- The shaft that a wheelchair footplate flips up on.
- Fixed permanently to the side of an upright steel tube, 18 mm in diameter. Datum: that tube's centre line.
- It points forward, 10 degrees from square to the tube, toward the tube's lower end.
- The footplate's hub occupies 16 to 108 mm from the datum and will be bored to suit.
- An end cap, 24.5 mm deep, follows the hub with a 1.5 mm gap. A 4.8 mm tapping screw holds it from below, 12 mm from the shaft's end.
- Worst load: sideways, 2,300 N at 26 mm and 600 N the opposite way at 98 mm; downward, 250 N at each of those places.
- Splash and disinfectant.
- 20,000 a year.

The shaft needs a smooth round surface, a weldable end and a hollow for the cap's screw. Tube gives all three. I use 19 x 2 mm S235, sawn, coped and drilled, then chromed after welding.

The root is coped to the 18 mm upright at the 10 degree rake, so the weld runs round a close joint. The length follows from the hub, the gap and the cap: 108 + 1.5 + 24.5 = 134 mm from the datum.

Bending peaks at 26 mm, under the hub's inner end. Sideways it is 600 x 72 = 43 N·m, and downward 250 x 72 = 18 N·m, together 47 N·m. The section modulus is 412 mm³, so the stress is 114 MPa, about half of yield. Moments at the weld are lower.

A 3.8 mm pilot hole in the lower wall, 12 mm from the end, takes the tapping screw.

CAD program (CadQuery, mm):

```python
"""Foot spindle."""

import cadquery as cq

TUBE = 22
THIN = 19
THIN_WALL = 2
COPE = 5
PILOT = 3.8
FOOT_D = 18
SPINDLE_L = 134
RAKE = 10

tube = (
    cq.Workplane("ZX", origin=(0, COPE, 0))
    .circle(THIN / 2)
    .circle(THIN / 2 - THIN_WALL)
    .extrude(SPINDLE_L - COPE)
)

# A cope through both walls, raked to suit the foot
cope = (
    cq.Workplane("XY")
    .circle(FOOT_D / 2)
    .extrude(TUBE / 2 + 1, both=True)
    .rotate((0, 0, 0), (1, 0, 0), RAKE)
)

# A hole in the near wall, for a tapping screw
pilot = (
    cq.Workplane("XY", origin=(0, SPINDLE_L - 12, 0))
    .circle(PILOT / 2)
    .extrude(-THIN)
)

result = tube.cut(cope).cut(pilot)
```
